The rotor shaft of a direct-drive servo motor, turning at 3000 rpm. Positions run from the mounting face, positive into the motor.

- Coupling: 19 h6 out to -55 mm; key 6 x 6 x 40, 2.5 mm from the end; M6 thread 22 mm deep.
- Seal lip: 20 mm diameter, between -3.7 and 3.3 mm.
- Front bearing: bore 20 mm, from 5 to 19 mm, fixed both ways, with a DIN 471 ring on its outer side.
- Rotor core: bore 24.98 mm, from 32 to 122 mm, with a 4 mm ring at each end, all fitted from the drive end. A 6 x 6 x 70 key sits at mid-core.
- Rear bearing: bore 17 mm, from 150 to 162 mm.
- Encoder hub: bore 9 mm, 12.5 mm deep, seated at 173.5 mm, held by an M4 screw.
- Loads: 630 N across at -32.5 mm, 315 N inward, 18 N m.
- 20,000 a year.

The neighbours need a row of concentric seats of different diameters, so the shaft is turned from C45 bar, with its keyways milled and its seats ground between centres. C45 also takes induction hardening where the seal lip runs.

Diameters grow from both ends toward a 28 mm collar at 126 to 130 mm. The core and its rings go on from the drive end and stop there. The 25 mm core seat begins at 19 mm, where it is also the front bearing's shoulder; a groove with a 19 mm floor takes the ring on the other side. Bearing seats are 0.01 mm over size.

Bearing centres at 12 and 156 mm give 28 N m under the front bearing, or 36 MPa on 20 mm. The groove sees 35 MPa, plus 13 MPa from twist.

A 22 mm neck forms the rear bearing's shoulder. The 9 mm stub has an M4 thread, and the 14 mm step behind it seats the encoder hub.

CAD program (build123d, mm):

```python
"""Shaft."""

import math
from build123d import *

FLANGE_T = 12
PILOT_H = 5
FRONT_BEARING = (20, 47, 14)  # 6204
REAR_BEARING = (17, 40, 12)  # 6203
FRONT_BEARING_Z = 5
SHAFT_CLIP_D = 19
SHAFT_CLIP_SLOT = 1.3
HOUSING_L = 144
SHIELD_Z = FLANGE_T + HOUSING_L
SHIELD_T = 12
REAR_BEARING_Z = 150
COVER_PILOT_H = 2.5
LAM_T, LAMS, CORE_Z = 0.5, 180, 32
CORE_L = LAM_T * LAMS
CORE_END = CORE_Z + CORE_L
RING_T = 4
SHAFT_D, SHAFT_OUT, SHOULDER_L, END_R = 18.99, 55, 2, 1  # 19 h6
KEY_W = 6
KEY_L = 40
KEY_BACK = 2.5
KEYWAY_W, KEYWAY_DEPTH, END_THREAD = 5.97, 3.5, 22  # 6 P9, and M6
CORE_SEAT_D, COLLAR_D, COLLAR_L, REAR_NECK_D, ENCODER_NECK_D = 25, 28, 4, 22, 14
CORE_KEY_L = 70
CENTRE_DS = (8, 5)  # 60 degree centres, at the drive end and at the stub; smaller than the 9.6 and 6.7 of DIN 332 D
STUB_D, STUB_L, STUB_THREAD, TIGHT = 9, 12, 10, 0.01  # bearing seats are k5
ENCODER_STAND = 3
ENCODER_SEAT_Z = SHIELD_Z + SHIELD_T + COVER_PILOT_H
ENCODER_Z = ENCODER_SEAT_Z + ENCODER_STAND
TAP_DRILL = {3: 2.5, 4: 3.3, 5: 4.2, 6: 5}
PITCH = {3: 0.5, 4: 0.7, 5: 0.8, 6: 1}
HIGH = (Align.CENTER, Align.CENTER, Align.MAX)


def slope(degrees):
    return math.tan(math.radians(degrees))


def outline(points, plane=Plane.XY):
    with BuildSketch(plane) as sketch:
        with BuildLine():
            Polyline(*points, close=True)
        make_face()
    return sketch.sketch


def section(points):
    """A half section (radius, z), to be revolved about z."""
    return outline(points, Plane.XZ)


def panel(plane, across, up, radius=0):
    """A rectangle on a plane, between two values of each coordinate."""
    with BuildSketch(plane) as sketch:
        with Locations((sum(across) / 2, sum(up) / 2)):
            size = abs(across[1] - across[0]), abs(up[1] - up[0])
            RectangleRounded(*size, radius) if radius else Rectangle(*size)
    return sketch.sketch


def drilled_depth(size, thread):
    return thread + 2 * PITCH[size]


def tapped_hole(size, thread):
    """A blind tapped hole, from z = 0 down, with its drill point."""
    core, depth = TAP_DRILL[size] / 2, drilled_depth(size, thread)
    with BuildPart() as hole:
        revolve(section([(0, 0), (size / 2, 0), (size / 2, -thread), (core, -thread), (core, -depth), (0, -depth - core * slope(31))]), Axis.Z)
    return hole.part


def facing_front(z):
    return Plane((0, 0, z), x_dir=(1, 0, 0), z_dir=(0, 0, -1))


FRONT_CLIP_Z = FRONT_BEARING_Z + FRONT_BEARING[2]
SHAFT_END = ENCODER_Z + STUB_L
COLLAR_Z = CORE_END + RING_T
KEY_MID = -SHAFT_OUT + KEY_BACK + KEY_L / 2
FRONT_SEAT_D, REAR_JOURNAL_D = FRONT_BEARING[0] + TIGHT, REAR_BEARING[0] + TIGHT
FRONT_STEPS = ((SHAFT_D, -SHAFT_OUT), (FRONT_SEAT_D, -PILOT_H - SHOULDER_L), (CORE_SEAT_D, FRONT_CLIP_Z), (COLLAR_D, COLLAR_Z))
REAR_STEPS = ((STUB_D - TIGHT, SHAFT_END), (ENCODER_NECK_D, ENCODER_Z), (REAR_JOURNAL_D, REAR_BEARING_Z + REAR_BEARING[2] + 1), (REAR_NECK_D, REAR_BEARING_Z), (COLLAR_D, COLLAR_Z + COLLAR_L))
KEYWAYS = ((SHAFT_D, KEY_MID, KEY_L), (CORE_SEAT_D, CORE_Z + CORE_L / 2, CORE_KEY_L))  # diameter, middle and length


def stepped(steps, way):
    """The outline of steps that grow along z (way 1) or against it, each with its lead-in but for the drive end."""
    points, edge = [], 0.4
    for k, (d, z) in enumerate(steps):
        points += [(steps[k - 1][0] / 2, z)] * (k > 0) + ([(d / 2, z)] if z == -SHAFT_OUT else [(d / 2 - edge, z), (d / 2, z + way * edge)])
    return points


with BuildPart() as shaft:
    revolve(section([(0, -SHAFT_OUT), *stepped(FRONT_STEPS, 1), *stepped(REAR_STEPS, -1)[::-1], (0, SHAFT_END)]), Axis.Z)
    fillet(shaft.edges().filter_by(GeomType.CIRCLE).sort_by(Axis.Z)[0], END_R)
    revolve(panel(Plane.XZ, (SHAFT_CLIP_D / 2, FRONT_SEAT_D), (FRONT_BEARING_Z - SHAFT_CLIP_SLOT, FRONT_BEARING_Z)), Axis.Z, mode=Mode.SUBTRACT)
    for d, middle, length in KEYWAYS:
        with BuildSketch(Plane.YZ.offset(d / 2 - KEYWAY_DEPTH)):
            with Locations((0, middle)):
                SlotOverall(length, KEYWAY_W, rotation=90)
    extrude(amount=KEY_W, mode=Mode.SUBTRACT)
    with Locations(facing_front(-SHAFT_OUT).location):
        add(tapped_hole(6, END_THREAD), mode=Mode.SUBTRACT)
        Cone(0, CENTRE_DS[0] / 2, CENTRE_DS[0] / 2 / slope(30), align=HIGH, mode=Mode.SUBTRACT)
    with Locations((0, 0, SHAFT_END)):
        add(tapped_hole(4, STUB_THREAD), mode=Mode.SUBTRACT)
        Cone(0, CENTRE_DS[1] / 2, CENTRE_DS[1] / 2 / slope(30), align=HIGH, mode=Mode.SUBTRACT)

result = shaft.part
```
